The sheet-metal end cap of our vehicle has a flat top that needs support from below. Eight supports per vehicle, 1,200 a year, stand out from a 6 mm steel cross wall.

Measure outward from the wall's face and up from the ground. At four of the eight supports the wall bends back into a flange, so its face is flat only up to 230. The cap's top sheet has its underside at 248. It is flat from the wall to 89 mm out, then slopes down at 45°. The cap slides on horizontally after the supports are in place. Panel devices and their cables fill the space behind the slope and below, so keep under the top and above 170 at the wall.

If a load overhangs the deck, one corner of it, a quarter of 300 kg, may rest on a single support's tip: 740 N downward. The wall can be slotted to suit.

A bracket loaded at its tip needs depth only at its root, so I make a tapered rib: 10 mm deep at the tip and about 72 mm at the wall. It is laser-cut from 6 mm S235, the wall's own thickness, and welded on.

It reaches 83 mm out, which supports nearly all of the flat top and ends 6 mm before the slope. The taper leaves the space below free for devices and cables.

The highest bending stress lies near the tip, where the depth has grown to 20 mm: 740 N × 12.5 mm on a section of 6 × 20 mm gives 23 MPa. Where the wall bends back at 230, only the lower 54 mm of the root can be welded to it: 740 N × 83 mm on 6 × 54 mm gives 21 MPa, still less. Thickness is therefore a matter of using the same sheet.

The top edge stands at 247.7. That 0.3 mm lets the cap slide over, and the sheet settles on the rib under load. A 20 mm tab fills the wall's thickness and sets the height for welding. The tip's corners are rounded to 4 mm.

The part in CadQuery (millimetres):

```python
"""Cap rib. Carries a cap's top. Lies flat, y upward, with the bulkhead's face at x = 0."""

import cadquery as cq

HEIGHT = 250
PLATE = 6
SKIN = 2
RIB_REACH = 83
RIB_TIP = 10
RIB_FOOT = 176
RIB_TAB = 20
RIB_TAB_Z = 190
RIB_PLAY = 0.3

top = HEIGHT - SKIN - RIB_PLAY
rib = (
    cq.Workplane("XY")
    .polyline([(0, RIB_FOOT), (0, top), (-RIB_REACH, top), (-RIB_REACH, top - RIB_TIP), (-PLATE, RIB_FOOT)])
    .close()
    .extrude(PLATE / 2, both=True)
    .edges("|Z")
    .edges("<X")
    .fillet(4)
)
tab = cq.Workplane("XY").box(PLATE, RIB_TAB, PLATE).translate((PLATE / 2, RIB_TAB_Z, 0))

result = rib.union(tab)
```
